- Job: keeps a power board's solder side, at up to 340 V, from the earthed metal plate beneath it in a servo drive.
- Datum: the drive's front (x rearward) and bottom (y up), in mm.
- Plate: x 20.3 to 127, y 2.2 to 147.8. Its lower edge slopes up from (72, 2.2) to (109, 11.5); beyond that, the corner below y = 11.5 stays open for a mounting screw. Up to y = 19, an earth lug carries the plate's face forward to the drive's front.
- Board: x 7 to 123, y 5 to 145, underside 6.1 mm above the plate.
- Seven 7 mm bosses pass through: x = 24.5 at y = 11.5, 71 and 136; x = 66.5 at y = 11.5 and 136; (92, 13.5); (108.5, 136).
- A cooling pad, 47.4 × 19 mm, passes through, centred at (54.5, 41.15).
- Snap arms on the plate reach in to y = 4.4 and y = 145.6.
- Proof test 1.5 kV; flame-retardant; 100,000 a year.

Air alone would leave 6.1 mm between board and plate, but a long wire end or a loose strand could bridge it. A film closes that path. Polycarbonate, V0 grade, 0.25 mm thick, stands about 0.25 × 15 = 3.75 kV, over twice the proof test. Being flat, it is cut on a steel-rule die, and it is self-adhesive so that it stays down while the board is fitted.

It spans x 17 to 123.5 and y 4.7 to 145.3. That passes the board's rear edge by 0.5 mm and stops 0.3 mm short of the snap arms. At the lower rear it steps up to y = 12 and leaves the mounting screw's corner open. Before that step it runs on past the plate's sloping edge, so the board stays screened there too. Over the earth lug, ahead of x = 17, a tab runs forward to x = 6, from y = 4.7 to 20. Without it the board would have only the 6.1 mm of air there, and on that patch, 10 × 14 mm, a long wire end or a loose strand could still reach earthed metal. The tab passes the board's front edge and the lug's top by 1 mm each.

The seven holes are 8 mm and the window is 48.4 × 20 mm, which leaves 0.5 mm a side. Holes of 7.3 mm, with 0.15 mm a side, would be too tight: a steel-rule die holds about ±0.25 mm, and the cast bosses, up to 150 mm apart, stray as well, so some sheets would catch and not lie flat. The snap arms locate the sheet up and down and the bosses fore and aft, and still little bare metal shows. Even pushed 0.5 mm forward, the sheet reaches the board's rear edge.

The model, in build123d:

```python
"""Insulating sheet."""

from build123d import *

MOUNT_ROOM = (109, 11.5)
STANDOFFS, BOARD_SCREWS = [(24.5, 11.5), (24.5, 71), (24.5, 136), (66.5, 11.5), (66.5, 136)], [(92, 13.5), (108.5, 136)]
BOSS_D = 7
MODULE_AT = (54.5, 41.15)
MODULE = (44.4, 22, 5.4)
INSULATION, INSULATION_T = (17, 123.5, 4.7, 145.3), 0.25
LUG_TAB = (6, 20)  # front and top of the tab that covers the earth lug
CUT = Mode.SUBTRACT


def rect(x0, x1, y0, y1, r=0):
    return polygon([(x0, y0, r), (x1, y0, r), (x1, y1, r), (x0, y1, r)])


def oblong(w, h, at=(0, 0), r=0):
    return rect(at[0] - w / 2, at[0] + w / 2, at[1] - h / 2, at[1] + h / 2, r)


def polygon(points):
    """A sketch through (x, y) or (x, y, corner radius)."""
    area = sum(p[0] * q[1] - p[1] * q[0] for p, q in zip(points, [*points[1:], points[0]]))
    with BuildSketch() as sketch:
        Polygon(*[p[:2] for p in (points if area > 0 else points[::-1])], align=None)
        for x, y, r in (p for p in points if len(p) > 2 and p[2]):
            fillet(sketch.vertices().sort_by_distance((x, y, 0))[0], r)
    return sketch.sketch


def discs(d, centres=((0, 0),)):
    with BuildSketch() as sketch:
        with Locations(*centres):
            Circle(d / 2)
    return sketch.sketch


def pad(sketch, z0, z1, draft=0, mode=Mode.ADD, plane=Plane.XY):
    """Extrudes the sketch from z0 to z1 of the plane; with draft it narrows on the way."""
    solids = [Solid.extrude(face, (0, 0, abs(z1 - z0))) for face in sketch.faces()]
    if draft:
        solids = [s.draft(s.faces().sort_by(Axis.Z)[1:-1], Plane.XY, draft) for s in solids]
    add([(s if z1 > z0 else s.mirror(Plane.XY)).moved(plane.location * Pos(0, 0, z0)) for s in solids], mode=mode)


def pocket(sketch, z0, z1, draft=0, plane=Plane.XY):
    pad(sketch, z0, z1, draft, CUT, plane)


x0, x1, y0, y1 = INSULATION
notch = (MOUNT_ROOM[0], MOUNT_ROOM[1] + 0.5)
with BuildPart() as sheet:
    pad(polygon([(LUG_TAB[0], y0, 1), (notch[0], y0, 1), (*notch, 1), (x1, notch[1], 1), (x1, y1, 1), (x0, y1, 1), (x0, LUG_TAB[1], 1), (*LUG_TAB, 1)]), 0, INSULATION_T)
    # 0.5 a side round the cast bosses and the cooling pad
    pocket(discs(BOSS_D + 1, STANDOFFS + BOARD_SCREWS) + oblong(MODULE[0] + 4, MODULE[1] - 2, MODULE_AT, 2), 0, INSULATION_T)

result = sheet.part
```
